We need the fixed upper panel in the front of a mobile robot, through which the guiding handle comes out. Coordinates: x from the robot's middle, z from the floor.

- The opening in the 3 mm front cover is 334.4 wide, its top at z = 591.2, with corners of 3.2. The panel should lie flush in it. A hinged flap fills the lower part, its top edge at z = 398.
- Two handle tubes, 18 diameter, pass straight through at x = ±150, z = 505. They sit on force sensors and shift by up to 0.25 mm, so they must never touch the panel.
- Behind it, 12 mm back, is a bulkhead with an M3 thread at x = 0, z = 585, reached from the front.
- ABS spacers and the flap's two ABS hinge blocks will be bonded to its back.

Quantity: ten a year.

Everything here lies in one plane, so the panel is a laser-cut piece of 3 mm ABS sheet, as thick as the cover round it. Its hinge blocks and spacers can be cemented on.

It measures 332 × 190.8 mm with 2 mm corners, which leaves an even 1.2 mm at the sides, at the top and above the flap.

The handle holes are 20 mm, so there is 1 mm all round the tubes, four times the movement at the sensors. If a tube rubbed here, the panel would take part of the hand's force and the reading would be wrong. Between hole and side edge 6 mm remains. One 3.4 mm hole near the top takes the M3 screw; the other fixings come from behind and stay out of sight.

CAD program (CadQuery, mm):

```python
"""Front panel, drawn lying flat: y is the height from the floor (the brief's z), and z runs from the back face at 0 to the front face."""

import cadquery as cq

WALL = 3
PANEL_W = 332
PANEL_TOP_Z = 590
FLAP_TOP_Z = 398
DOOR_GAP = 1.2
DOOR_R = 2
HANDLE_X = 150
ELBOW_Z = 505
ELBOW_D = 18
PANEL_BOSS_Z = (424, 585)
CLEAR = {2: 2.4, 3: 3.4, 4: 4.5, 5: 5.5, 6: 6.6, 8: 9}
PANEL_LOW_Z = FLAP_TOP_Z + DOOR_GAP
SIDES = (-1, 1)

panel = (
    cq.Workplane("XY")
    .center(0, (PANEL_LOW_Z + PANEL_TOP_Z) / 2)
    .rect(PANEL_W, PANEL_TOP_Z - PANEL_LOW_Z)
    .extrude(WALL)
    .edges("|Z")
    .fillet(DOOR_R)
)
elbow_holes = (
    cq.Workplane("XY")
    .pushPoints([(s * HANDLE_X, ELBOW_Z) for s in SIDES])
    .circle((ELBOW_D + 2) / 2)
    .extrude(WALL)
)
boss_hole = (
    cq.Workplane("XY")
    .center(0, PANEL_BOSS_Z[1])
    .circle(CLEAR[3] / 2)
    .extrude(WALL)
)

result = panel.cut(elbow_holes).cut(boss_hole)
```
